- Keeps a tug's sprung safety pad from being pushed out of its handle, and works the switch that senses the pad.
- Datum: midway between the pad's two posts, on the front face of a fixed steel wall; y across, z up.
- Posts: 9.6 mm plastic, at y = ±25. They come through 12.5 mm holes in the wall, centred at z = 1, and end at its front face. Each takes a 4.8 mm tapping screw.
- Two springs pull the posts back with 16 N each; this part must bear on the wall, which is 72 wide.
- The pad turns 9° about a line 28 mm below the posts and 5 mm ahead of the wall.
- The switch is worked by an adjustable M3 screw with a locknut, at y = 0, z = 23. It passes over a fixed shelf whose top is at z = 19.
- A circuit board lies above, underside at z = 29. Its solder pins reach down to z = 27.1; the rearmost, at y = ±2.5, are 11.2 mm ahead of the wall.
- 500 a year.

One flat piece can be both retainer and switch arm. It is 2 mm DC01 sheet, laser-cut, tumbled and zinc plated.

The lower part is a bar, 66 × 16 mm, with two 5.5 mm holes for the post screws. It overlaps the wall between and around the 12.5 mm holes, so the posts can't draw it through, and the springs hold it flat against the wall until the pad is pressed.

A tongue, 12 mm wide, rises from the middle to z = 27.5 and stays under the board. At full stroke its top is 10.7 mm ahead of the wall, only 0.5 mm short of the solder pins, so it must not grow taller or thicker. It carries the M3 thread, about four turns in 2 mm; the locknut secures it. At z = 23 the nut passes just above the shelf.

The tongue's height also helps the switch. The setting screw is 51 mm from the pad's hinge line and the posts are 28, so the screw moves 1.8 times as far as the posts, and the switch lets go early in the pad's stroke.

The part in CadQuery (millimetres):

```python
"""Pad link. Keeps the pad in, against the fixed wall. The setting screw in its tongue holds the safety switch closed, and lets go as the pad is pressed. The brief's datum lies at x = 346, y = 0, z = -4 here; x points back, toward the pad."""

import cadquery as cq

SIDES = (-1, 1)  # left, right
SKIN = 2
CLEAR = {3: 3.4, 4: 4.5, 5: 5.5, 6: 6.6, 8: 9, 10: 11}  # clearance holes
FLANGE_X = 346
SHELF_Z = 15
POST_Y = 25
POST_Z = -4
TAPPET_Z = SHELF_Z + 4

PAD_POSTS = [(s * POST_Y, POST_Z) for s in SIDES]
TAPPET = (0, TAPPET_Z)


def symmetric(half):
    """Corners on both sides of the z axis."""
    return [*half, *[(-y, z) for y, z in reversed(half)]]


half = [(POST_Y + 8, POST_Z - 8), (POST_Y + 8, POST_Z + 8), (6, POST_Z + 8), (6, TAPPET_Z + 4.5)]
link = (
    cq.Workplane("YZ", origin=(FLANGE_X - SKIN, 0, 0))
    .polyline(symmetric(half))
    .close()
    .extrude(SKIN)
    .edges("|X")
    .fillet(2)
    .faces(">X")
    .workplane(origin=(FLANGE_X, 0, 0))
    .pushPoints(PAD_POSTS)
    .hole(CLEAR[5])
    .pushPoints([TAPPET])
    .hole(3)
)

result = link
```
